- Turns the paddle roller of a pool skimmer. The gear stays on the removable basket, and its pinion stays on the boat.
- Pinion: 12 teeth, module 2, 25° pressure angle; 28.4 mm over its tips and 18 mm at its roots. The centres are 28 mm apart and the ratio is 4:3. Along the axis, the pinion's teeth lie 1.7 to 9.2 mm from the roller's end face.
- The two come together sideways whenever the basket is pushed home, with the teeth in any position.
- Roller spigot: 8 mm in diameter with two flats 6.4 mm apart, tapering 0.6° a side. It is 9.5 mm long from the roller's end face.
- Room: 38.5 mm in diameter, and 9.9 mm along the axis from that face.
- Torque: 0.057 N m, 0.25 N m when jammed; 60 rpm.
- Runs in pool water with grit and leaf scraps, without grease. 20,000 a year.

The ratio and centre distance fix 16 teeth of module 2. What remains open is the form of the tips, the body and the fit on the roller.

Flat tips could meet head-on as the basket goes home. The teeth are therefore lengthened to 36.6 mm across, where each tip is only 0.3 mm wide and slips into a gap. The roots are cut deeper than usual, to 26 mm, which leaves room for grit and 0.8 mm to the pinion's tips. Each tooth is 0.2 mm thinner than nominal, for play.

Moulded acetal runs wet without grease. In a jam a tooth carries 0.25 / 0.016 = 16 N. At its tip, on a root 3.2 mm thick and 7.5 mm wide, that is about 7 MPa, far below what acetal bears.

A ring-shaped recess leaves walls of 2.2 to 3.3 mm, so the gear cools evenly and stays round. The bore is 0.04 mm a side smaller than the spigot and is pressed on; the flats take the torque. Teeth, recess and bore all draw from one side.

The part in CadQuery (millimetres):

```python
"""Roller gear. On the roller's spigot, whose flats it drives; the end of its room keeps it on.
y runs along the roller from its middle: the roller's end face is at y = -107.3, and the gear lies beyond it, toward -y."""

import math
import cadquery as cq

CORE_DRAFT = 0.6  # bores, ribs and sliding faces
ROLLER_Y = 107.3
SPIGOT_D = 8
SPIGOT_AF = 6.4
SPIGOT_END = 116.8
SPUR_MODULE = 2
SPUR_ANGLE = 25
GEAR_TEETH = 16
GEAR_Y = (109, 116.5)
BACKLASH = 0.2
GEAR_TIP = 1.15
SPUR_ROOT = 1.5


def involute_gear(plane, module, teeth, backlash, angle=20, addendum=1.0, dedendum=1.25):
    """The outline of an involute wheel, with a tooth on +x."""
    pitch = module * teeth / 2
    base, root, tip = pitch * math.cos(math.radians(angle)), pitch - dedendum * module, pitch + addendum * module
    low = max(base, root)
    middle = (low + tip) / 2

    def roll(r):
        pressure = math.acos(min(base / r, 1))
        return math.tan(pressure) - pressure

    def spot(r, side, k):
        half = (math.pi * module / 2 - backlash) / (2 * pitch) + roll(pitch) - roll(r)
        turn = 2 * math.pi * k / teeth + side * half
        return r * math.cos(turn), r * math.sin(turn)

    wheel = plane.moveTo(*spot(root, 1, -1))
    for k in range(teeth):
        wheel = wheel.lineTo(*spot(root, -1, k))
        if low > root:
            wheel = wheel.lineTo(*spot(low, -1, k))
        wheel = (
            wheel.threePointArc(spot(middle, -1, k), spot(tip, -1, k))
            .lineTo(*spot(tip, 1, k))
            .threePointArc(spot(middle, 1, k), spot(low, 1, k))
        )
        if low > root:
            wheel = wheel.lineTo(*spot(root, 1, k))
    return wheel.close()


def spigot(grow=0.0):
    start = ROLLER_Y - 1
    length = SPIGOT_END - start
    narrowing = length * math.tan(math.radians(CORE_DRAFT))
    radius = SPIGOT_D / 2 + grow
    width, flats = 12 + 2 * grow, SPIGOT_AF + 2 * grow
    peg = cq.Solid.makeCone(radius, radius - narrowing, length, cq.Vector(0, -start, 0), cq.Vector(0, -1, 0))
    pad = (
        cq.Workplane("XZ", origin=(0, -start, 0))
        .rect(width, flats)
        .workplane(offset=length)
        .rect(width - 2 * narrowing, flats - 2 * narrowing)
        .loft(ruled=True)
    )
    return cq.Workplane(obj=peg).intersect(pad)


inner, outer = -GEAR_Y[0], -GEAR_Y[1]
face = cq.Workplane("XZ", origin=(0, inner, 0))

gear = involute_gear(face, SPUR_MODULE, GEAR_TEETH, BACKLASH, SPUR_ANGLE, GEAR_TIP, SPUR_ROOT).extrude(inner - outer)
collar = cq.Workplane("XZ", origin=(0, inner, 0)).circle(12.4 / 2).extrude(-(GEAR_Y[0] - ROLLER_Y))
groove = (
    cq.Workplane("XY")
    .polyline([(6.2, inner), (10.8, inner), (10.6, outer + 2.4), (6.4, outer + 2.4)])
    .close()
    .revolve(360, (0, 0, 0), (0, 1, 0))
)

result = gear.union(collar).cut(groove).cut(spigot(-0.04))
```
